Two identical side plates, 39 mm apart inside, make the frame of a drone's lift drive. Please design the plate. Two drives per aircraft and 40 aircraft make 160 a year.

Datum: motor axis at the motor's upper face; aft and up positive. The motor hangs below zero and is 46 mm across. Its mount has M3 threads in each side at (−8, 6.5) and (8, 6.5). Two cross spacers, tapped M3 at their ends, sit at (32, 7) and (106, −5); the drive hangs from them. A speed controller with M3 threads at (49, −1) and (89, −1) lies against one plate and must shed heat.

A 12 mm wing spar crosses at (123, 7.5). The housing's roof is 16 mm up, falling to 12 mm at −13; its floor is 16 mm down. Two bulkheads cross under the roof, at 32 and 106 mm aft, and reach down to 14 mm up. Peak thrust is 36 N. Cooling air passes through.

Each plate takes half the thrust, 18 N, as a cantilever ahead of the first spacer. Its weakest section is 26 mm aft, where it is 13 mm deep: 18 × 26 = 468 N mm, or about 11 MPa in 1.5 mm sheet.

Laser-cut 6061 sheet needs no tool and gives all six 3.4 mm holes in one cut. The plates are tumbled and anodised black.

The motor is wider than the gap between the plates, so the lower edge stays 1 mm above its face as far as 26 mm aft. Behind the motor it drops to 13 mm down, which gives depth around the controller.

A slot 29 × 13 mm behind the controller lets air reach it. The plate ends at 112 mm, 5 mm short of the spar, so the drive can drop out without touching the wing. The outline is the same for both sides of the drive.

The part in FreeCAD (millimetres):

```python
"""Front rib."""

import math
import FreeCAD as App
import Part
from FreeCAD import Vector

RIB_SHEET = 1.5
MOUNT_SCREWS = ((-8, 6.5), (8, 6.5))
ESC_SCREWS = 40
FRONT_RIB = ((-13, 1, 2), (26, 1, 3), (31, -8, 3), (60, -13, 10), (90, -13, 10), (112, -9.5, 3), (112, 7, 4), (95, 13, 10), (10, 14, 10), (-13, 10.5, 3))
FRONT_SPACERS, FRONT_ESC = ((32, 7), (106, -5)), (69, -1)


def outline(corners):
    """A flat face through corners (u, v, radius)."""
    edges, points = [], []
    for before, (u, v, radius), after in zip(corners[-1:] + corners[:-1], corners, corners[1:] + corners[:1]):
        corner = Vector(-RIB_SHEET / 2, u, v)
        back = (Vector(-RIB_SHEET / 2, *before[:2]) - corner).normalize()
        on = (Vector(-RIB_SHEET / 2, *after[:2]) - corner).normalize()
        half = math.acos(back.dot(on)) / 2
        reach = radius / math.tan(half)
        points.append((corner + back * reach, corner + (back + on).normalize() * (radius / math.sin(half) - radius), corner + on * reach))
    for (start, middle, end), following in zip(points, points[1:] + points[:1]):
        edges.append(Part.Arc(start, middle, end).toShape())
        edges.append(Part.LineSegment(end, following[0]).toShape())
    return Part.Face(Part.Wire(edges))


def slot(y, z, length, height):
    x, r = -RIB_SHEET, height / 2
    left, right = y - length / 2 + r, y + length / 2 - r
    edges = [
        Part.LineSegment(Vector(x, left, z - r), Vector(x, right, z - r)).toShape(),
        Part.Arc(Vector(x, right, z - r), Vector(x, right + r, z), Vector(x, right, z + r)).toShape(),
        Part.LineSegment(Vector(x, right, z + r), Vector(x, left, z + r)).toShape(),
        Part.Arc(Vector(x, left, z + r), Vector(x, left - r, z), Vector(x, left, z - r)).toShape(),
    ]
    return Part.Face(Part.Wire(edges)).extrude(Vector(2 * RIB_SHEET, 0, 0))


def make_front_rib():
    y, z = FRONT_ESC
    esc_holes = ((y - ESC_SCREWS / 2, z), (y + ESC_SCREWS / 2, z))
    rib = outline(FRONT_RIB).extrude(Vector(RIB_SHEET, 0, 0))
    cutters = [Part.makeCylinder(1.7, 2 * RIB_SHEET, Vector(-RIB_SHEET, u, v), Vector(1, 0, 0))
               for u, v in MOUNT_SCREWS + FRONT_SPACERS + esc_holes]
    cutters.append(slot(y, 2, 29, 13))
    return rib.cut(cutters)


result = make_front_rib()
Part.show(result)
```
